The front of an inspection robot has a touch screen with a small two-lens camera above it. This part frames both and hides the fixings and rough openings behind.

Measured from the screen's middle, on the flat front face:
- Screen glass: 153.4 × 85.4 mm, corners R2, standing 1.7 mm out of the face.
- Lenses: two barrels of 10 mm diameter at x = ±10, 78 mm up, standing 2.5 mm out.
- To be covered: countersunk M3 screws at x = ±83, y = ±52; a screen opening of 158 × 90 mm; a lens slot of 34 × 14 mm round both barrels.
- The face is flat from 65 mm below to 116 mm above.

People touch and wipe it. No screws may show. 100 a year.

The frame carries no load, but it is what people look at. Black acrylic, 2 mm thick, has a gloss surface and leaves the laser with a clean edge, so it needs no paint and no mould. It is bonded over the screws.

At 2 mm it stands 0.3 mm above the glass and shields its edge, while the lenses stand 0.5 mm above the frame and keep their full view.

The window is 154 × 86 mm, 0.3 mm clear of the glass all round. The outline is 180 × 130 mm: the side bars are 13 mm wide and cover the screw heads, which end about 3.6 mm inside the edge.

An arch on the top edge rises to 106 mm above the middle and covers the camera's slot, so one piece frames screen and camera. Its two 11 mm holes leave 0.5 mm round each lens.

The model, in OpenSCAD:

```openscad
// Screen bezel.

$fn = 96;

BEZEL_W = 180;
BEZEL_H = 130;
BEZEL_T = 2;
SCREEN_W = 154;
SCREEN_H = 86;
SCREEN_R = 2;
EYE_UP = 78;
EYE_ARCH = 20;
// the face camera's two lenses, in the bezel's arch
EYE_X = 10;
EYE_D = 10;
ARCH_TOP = 106;

function xy(p) = [p[0], p[1]];
function unit(v) = v / norm(v);

// The arc that rounds corner p, between its neighbours a and b.
function corner_arc(a, p, b, r) =
    let (
        u = unit(a - p),
        v = unit(b - p),
        half = acos(u * v) / 2,
        centre = p + unit(u + v) * r / sin(half),
        start = p + u * r / tan(half) - centre,
        from = atan2(start[1], start[0]),
        sweep = sign(cross(p - a, b - p)) * (180 - 2 * half),
        steps = ceil($fn * abs(sweep) / 360)
    )
    [for (i = [0 : steps]) centre + r * [cos(from + sweep * i / steps), sin(from + sweep * i / steps)]];

// A polygon; the third number at a corner is its radius.
module outline(points) {
    n = len(points);
    polygon([
        for (i = [0 : n - 1])
            each corner_arc(xy(points[(i + n - 1) % n]), xy(points[i]), xy(points[(i + 1) % n]), points[i][2])
    ]);
}

// The corners of a symmetric outline from those on its right.
function both_sides(half) = concat(
    half,
    [for (i = [len(half) - 1 : -1 : 0]) [-half[i][0], half[i][1], half[i][2]]]
);

module rounded_rect(w, h, r) {
    offset(r = r)
        square([w - 2 * r, h - 2 * r], center = true);
}

module screen_bezel() {
    w = BEZEL_W / 2;
    h = BEZEL_H / 2;
    linear_extrude(height = BEZEL_T)
        difference() {
            outline(both_sides([
                [w, -h, 3],
                [w, h, 3],
                [EYE_ARCH + 2, h, 6],
                [EYE_ARCH - 3, ARCH_TOP, 18]
            ]));
            rounded_rect(SCREEN_W, SCREEN_H, SCREEN_R);
            for (s = [1, -1])
                translate([s * EYE_X, EYE_UP])
                    circle(d = EYE_D + 1);
        }
}

screen_bezel();
```
